A DC motor drives a spindle through a jaw coupling. One part has to hold the two in line, without adjustment, and keep fingers and wires off the coupling. Stations count forward from the motor's face.

- Motor: IEC 71 B14 face, 105 across, spigot 69.98 x 2.5, four M6 threads 11 deep on an 85 circle at 45°. It weighs 4.2 kg, centred about 85 behind its face. A saddle carries it in use, but not during assembly.
- Bearing barrel: 55.98 diameter from 63 to 95, where a 59.8 shoulder stops the part. M5 threads at station 85, 30° either side of the top.
- Coupling: 40 diameter, from 13 to 63.
- Torque 1.9 N m, both ways.
- The part goes in from behind and above, and its front screws are reached from above.
- Number needed: 300 a year.

Alignment comes from two bores: 56 mm over the bearing barrel and a 70 mm recess over the motor's spigot, each with about 0.02 mm of play. Both are cut in one chucking, so they run true to each other. The part is turned from 6061-T6.

The 56 mm bore goes right through from the recess, which leaves 8 mm around the coupling. The barrel is 68 mm outside. Strength doesn't ask for its 6 mm wall: the unsupported motor gives 41 N x 148 mm on a section of 16,700 mm³, or 0.4 MPa. The countersinks for the two M5 screws do, as they go 2.9 mm deep.

The motor flange is 105 x 10 mm. The recess is 3 mm deep, so the 2.5 mm spigot doesn't bottom and the faces meet. The M6 heads clear the 2 mm fillet at the barrel's foot by 1.5 mm.

At 1.9 N m the two M5 screws share about 68 N.

The part in CadQuery (millimetres):

```python
"""Bell housing. Lines the motor up with the spindle and guards the coupling: its bore takes the bearing barrel, its recess the B14 spigot. Here z = 0 is station 103, with z forward and x up."""

import math

import cadquery as cq

CLEAR = {3: 3.4, 4: 4.5, 5: 5.5, 6: 6.6}  # clearance holes
PILOT_END = -8
MOTOR_FACE = -103
MOTOR_FLANGE, MOTOR_PILOT, MOTOR_PCD = 105, 70, 85  # IEC 71 B14
BELL_D, BELL_BORE, BELL_FLANGE_T, BELL_RECESS, BELL_SCREW_AT, COUNTERSINK = 68, 56, 10, 3, -18, 11.2


def half_section(*points):
    """Half section of a round piece from (diameter, z) corners."""
    return cq.Workplane("XZ").polyline([(d / 2, z) for d, z in points]).close()


BELL_SCREWS = [
    cq.Plane(
        origin=(BELL_D / 2 * math.cos(angle), BELL_D / 2 * math.sin(angle), BELL_SCREW_AT),
        xDir=(0, 0, -1),
        normal=(math.cos(angle), math.sin(angle), 0),
    )
    for angle in (math.radians(-30), math.radians(30))
]

back = MOTOR_FACE + BELL_FLANGE_T
bell = half_section(
    (BELL_BORE + 2, PILOT_END), (BELL_BORE, PILOT_END - 1), (BELL_BORE, MOTOR_FACE + BELL_RECESS), (MOTOR_PILOT, MOTOR_FACE + BELL_RECESS),
    (MOTOR_PILOT, MOTOR_FACE + 0.5), (MOTOR_PILOT + 1, MOTOR_FACE), (MOTOR_FLANGE - 1, MOTOR_FACE), (MOTOR_FLANGE, MOTOR_FACE + 0.5), (MOTOR_FLANGE, back),
    (BELL_D, back), (BELL_D, PILOT_END - 0.5), (BELL_D - 1, PILOT_END),
).revolve(360, (0, 0), (0, 1))
bell = (
    bell.edges("%CIRCLE")
    .filter(lambda e: abs(e.radius() - BELL_D / 2) < 0.01)
    .edges("<Z")
    .fillet(2)
)
bell = (
    bell.copyWorkplane(cq.Workplane("XY", origin=(0, 0, back)))
    .polarArray(MOTOR_PCD / 2, 45, 360, 4)
    .hole(CLEAR[6], BELL_FLANGE_T)
)
for screw in BELL_SCREWS:
    bell = (
        bell.copyWorkplane(cq.Workplane(screw))
        .pushPoints([(0, 0)])
        .cskHole(CLEAR[5], COUNTERSINK, 90, BELL_D / 4)
    )

result = bell
```
